The body of a geared robot claw. Datum: its top face, midway between the two crank axes, x forward.
- Cranks turn about (0, -14.25) and (0, 14.25); M3 pivot screws stand at (0, 14.25) and (20, ±5). Links also run close under the part at x = 20. The fingers' rear ends, rounded to 4.25 mm radius, swing at the part's own level, 31 mm from the crank axes and up to 66 degrees outward from straight ahead.
- The grip servo hangs below with its shaft at (0, -14.25). Its 40.3 mm case runs toward -y, with its middle 10 mm from the shaft. Its ears' top faces are 13.3 mm below the datum, with 4.3 mm holes on 48 x 10 and, midway between each pair, a rib up to 1.5 mm high.
- The shaft's disc lies just above the top face, and its 9 mm hub passes through. Two M3 screw tips, 7 mm from the shaft, may dip below the disc.
- At the rear a fork takes the part: slot 2.5 mm within 0.02, 8 mm deep, bottom at x = -24, middle 1.5 mm below the datum, M3 holes at (-19.5, ±5).
- Stall torque 1.08 N m. The gears allow 0.34 mm of centre error.
- 2,000 a year.

Pivots, fork and a servo hung well below the plate meet in this piece. Cut from sheet it would need four loose spacers, so I die-cast it in A380: a 3 mm plate with posts 10.3 mm long, which fill the 13.3 mm down to the ears. The posts are tied in pairs by 2 mm webs and have 2 degrees of draft.

The gears run on the distance between servo and pivot, so all pivot and post holes are drilled in one jig. The post screws stand on 48.8 x 10.8, slightly outside the ear holes' centres, and so hold the servo within 0.11 mm each way, apart from their own slight play in the posts.

The bore around the shaft is 18.5 mm below and 17.8 at the top face, through draft. The screw tips sweep a 17 mm circle, so they clear it by 0.38 mm even if they dip. With the claw fully open, the right finger's rear end clears the 16 mm wide arm to the far posts by 0.36 mm.

As cast, the root is too uneven for the fork. Both its sides are milled to leave a tongue of 2.44 mm, 8.3 long, masked when the rest is painted.

CAD program (FreeCAD, mm):

```python
"""Palm."""

import FreeCAD as App
import Part
from FreeCAD import Vector
from math import hypot, radians, sqrt, tan

M3_CLEAR = 3.2
M3_CLOSE = 3.05  # drilled, where a screw places what it holds
SHAFT_OFF = 10  # shaft from the middle of the case
EAR_Z = 26.6
EAR_T = 2.5
EAR_X = 24
EAR_Y = 5
EAR_SPLAY = 0.4  # the four screws stand this far out in the ear holes, both ways, and so place the servo within 0.11
SPLINE_L = 3.4
SPLINE_END = 42.9
DISC_H = 6
DISC_Z = SPLINE_END - SPLINE_L
DISC_FACE = DISC_Z + DISC_H
PLATE = 3
PLAY = 0.1  # between plates that turn on each other
MODULE = 1.5
TEETH = 19
CRANK_Y = MODULE * TEETH / 2
CRANK_Z = PLATE + PLAY
GUIDE_X, GUIDE_Y = 20, 5
PALM_ROOT, PALM_NOSE, PALM_END_W = -24, 25, 19
PALM_SIDE, PALM_NECK, PALM_ARM_W = 20, 22, 16
PALM_BORE = 18.5  # under the grip servo's disc; the tips of the crank's two screws run inside it
PALM_SLOT_W = 9
PALM_WINDOW = (14, 6, 7.2)  # length, width, distance from the middle
PALM_HOLES = ((13.5, 8), (-12, 4))  # place, diameter
POST_D, POST_WEB, ROOT_R = 6.5, 2, 0.5
POST_L = DISC_FACE - EAR_Z - EAR_T - CRANK_Z - PLATE
DRAFT, EDGE_DRAFT, CORE_DRAFT = 2, 3.5, 7  # of the castings' tall walls, their thin edges and their openings
MOUNT_TAB_L = 8
MOUNT_SLOT = 2.5
TONGUE_T, TONGUE_L = MOUNT_SLOT - 0.06, MOUNT_TAB_L + 0.3  # the palm's root, milled on both sides: it slips into the fork, and the two screws draw the tabs onto it
MOUNT_HOLE_X, MOUNT_HOLE_Y = -19.5, 5
POST_X, POST_ROWS = EAR_Y + EAR_SPLAY, [-CRANK_Y - SHAFT_OFF + s * (EAR_X + EAR_SPLAY) for s in (1, -1)]
POSTS = [(s * POST_X, y) for y in POST_ROWS for s in (1, -1)]
MOUNT_HOLES = [(MOUNT_HOLE_X, s * MOUNT_HOLE_Y) for s in (1, -1)]
PALM_PIVOTS = [(0, CRANK_Y), (GUIDE_X, GUIDE_Y), (GUIDE_X, -GUIDE_Y)]
PALM_DRILLED = [(x, y, M3_CLOSE) for x, y in PALM_PIVOTS] + [(x, y, M3_CLEAR) for x, y in MOUNT_HOLES]
BORE_CORNER_R = 0.01  # where the bore runs into its slot


def line(a, b):
    return Part.LineSegment(a, b).toShape()


def arc(a, b, c):
    return Part.Arc(a, b, c).toShape()


def polygon(corners, z, inset):
    """Closed wire round counterclockwise corners (x, y, radius), set in on all sides."""
    points = [Vector(x, y, z) for x, y, r in corners]
    bends = []
    for i, (x, y, r) in enumerate(corners):
        p = points[i]
        u = (p - points[i - 1]).normalize()
        v = (points[(i + 1) % len(points)] - p).normalize()
        nu, nv = Vector(-u.y, u.x, 0), Vector(-v.y, v.x, 0)
        inward = (nu + nv) * (1 / (1 + nu.dot(nv)))
        p = p + inward * inset
        if r:
            r -= inset
            t = r * tan(u.getAngle(v) / 2)
            centre = p + inward * r
            bends.append((p - u * t, centre + (p - centre).normalize() * r, p + v * t))
        else:
            bends.append((p,))
    edges = []
    for i, bend in enumerate(bends):
        edges.append(line(bends[i - 1][-1], bend[0]))
        if len(bend) == 3:
            edges.append(arc(*bend))
    return Part.Wire(edges)


def rectangle(x, y, length, width, r):
    a, b = length / 2, width / 2
    return [(x - a, y - b, r), (x + a, y - b, r), (x + a, y + b, r), (x - a, y + b, r)]


def tapered(profile, z, height, angle):
    """Solid from the profile at z, narrowing over the height."""
    inset = abs(height) * tan(radians(angle))
    return Part.makeLoft([profile(z, 0), profile(z + height, inset)], True, True)


def cylinders(holes, depth):
    return [Part.makeCylinder(d / 2, depth, Vector(x, y, -depth)) for x, y, d in holes]


def palm_outline(z, inset):
    end, arm = PALM_END_W / 2, PALM_ARM_W / 2
    return polygon([(PALM_ROOT, end, 0), (PALM_ROOT, -end, 0), (MOUNT_HOLE_X, -end, 0), (-arm, -PALM_NECK, 0),
                    (-arm, POST_ROWS[1], 0), (arm, POST_ROWS[1], 0), (arm, -PALM_NECK, 0),
                    (PALM_NOSE, -end, 3), (PALM_NOSE, end, 3), (0, PALM_SIDE, 8), (MOUNT_HOLE_X, end, 0)], z, inset)


def arm_end(z, inset):
    x, y = POST_X, POST_ROWS[1]
    r = (POST_D + 2 * ROOT_R + 0.6) / 2 - inset
    a, b = Vector(x, y - r, z), Vector(x, y + r, z)
    c, d = Vector(-x, y + r, z), Vector(-x, y - r, z)
    return Part.Wire([arc(a, Vector(x + r, y, z), b), line(b, c), arc(c, Vector(-x - r, y, z), d), line(d, a)])


def bore_and_slot(z, inset):
    middle = Vector(0, -CRANK_Y, z)
    bore, half = PALM_BORE / 2 - inset, PALM_SLOT_W / 2 - inset
    low = -CRANK_Y - (SHAFT_OFF + EAR_X - POST_D / 2 - ROOT_R) + inset
    r = 1 - inset
    k = r * (1 - sqrt(0.5))
    # the corner between bore and slot
    neck = BORE_CORNER_R + inset
    x = half + neck
    centre = Vector(x, -CRANK_Y - sqrt((bore + neck) ** 2 - x ** 2), z)
    to_bore = (middle - centre).normalize()
    right = [Vector(half - r, low, z), Vector(half - k, low + k, z), Vector(half, low + r, z),
             Vector(half, centre.y, z),
             centre + (to_bore + Vector(-1, 0, 0)).normalize() * neck,
             centre + to_bore * neck]
    left = [Vector(-p.x, p.y, z) for p in right]
    return Part.Wire([
        line(left[0], right[0]),
        arc(right[0], right[1], right[2]),
        line(right[2], right[3]),
        arc(right[3], right[4], right[5]),
        arc(right[5], middle + Vector(0, bore, 0), left[5]),
        arc(left[5], left[4], left[3]),
        line(left[3], left[2]),
        arc(left[2], left[1], left[0]),
    ])


def palm_openings():
    length, width, y = PALM_WINDOW
    window = rectangle(0, y, length, width, 2)
    openings = [tapered(bore_and_slot, -PLATE, PLATE, CORE_DRAFT),
                tapered(lambda z, inset: polygon(window, z, inset), -PLATE, PLATE, CORE_DRAFT)]
    for x, d in PALM_HOLES:
        openings.append(Part.makeCone(d / 2, d / 2 - PLATE * tan(radians(CORE_DRAFT)), PLATE, Vector(x, 0, -PLATE)))
    return openings


def at_post_root(edge):
    return all(abs(v.Z + PLATE) < 0.001 and any(hypot(v.X - x, v.Y - y) < POST_D / 2 + 0.1 for x, y in POSTS)
               for v in edge.Vertexes)


machined = True

palm = tapered(palm_outline, 0, -PLATE, EDGE_DRAFT)
palm = palm.fuse(tapered(arm_end, 0, -PLATE, EDGE_DRAFT)).removeSplitter()
palm = palm.cut(palm_openings())

# posts for the grip servo's ears, tied in pairs by a web that clears the ears' ribs
posts = [Part.makeCone(POST_D / 2 - POST_L * tan(radians(DRAFT)), POST_D / 2, POST_L, Vector(x, y, -PLATE - POST_L))
         for x, y in POSTS]
for y in POST_ROWS:
    web = rectangle(0, y, 2 * POST_X, POST_WEB, 0)
    posts.append(tapered(lambda z, inset: polygon(web, z, inset), -PLATE, 2 - POST_L, DRAFT))
palm = palm.fuse(posts).removeSplitter()
palm = palm.makeFillet(ROOT_R, [e for e in palm.Edges if at_post_root(e)])

if machined:
    # the tongue that goes into the mount's fork
    for s in (1, -1):
        z = -PLATE / 2 + s * (TONGUE_T + PLATE) / 2
        palm = palm.cut(Part.makeBox(2 * TONGUE_L, 2 * PALM_SIDE, PLATE,
                                     Vector(PALM_ROOT - TONGUE_L, -PALM_SIDE, z - PLATE / 2)))
    palm = palm.cut(cylinders([(x, y, M3_CLOSE) for x, y in POSTS], PLATE + POST_L))
    palm = palm.cut(cylinders(PALM_DRILLED, PLATE))

result = palm.removeSplitter()
Part.show(result)
```
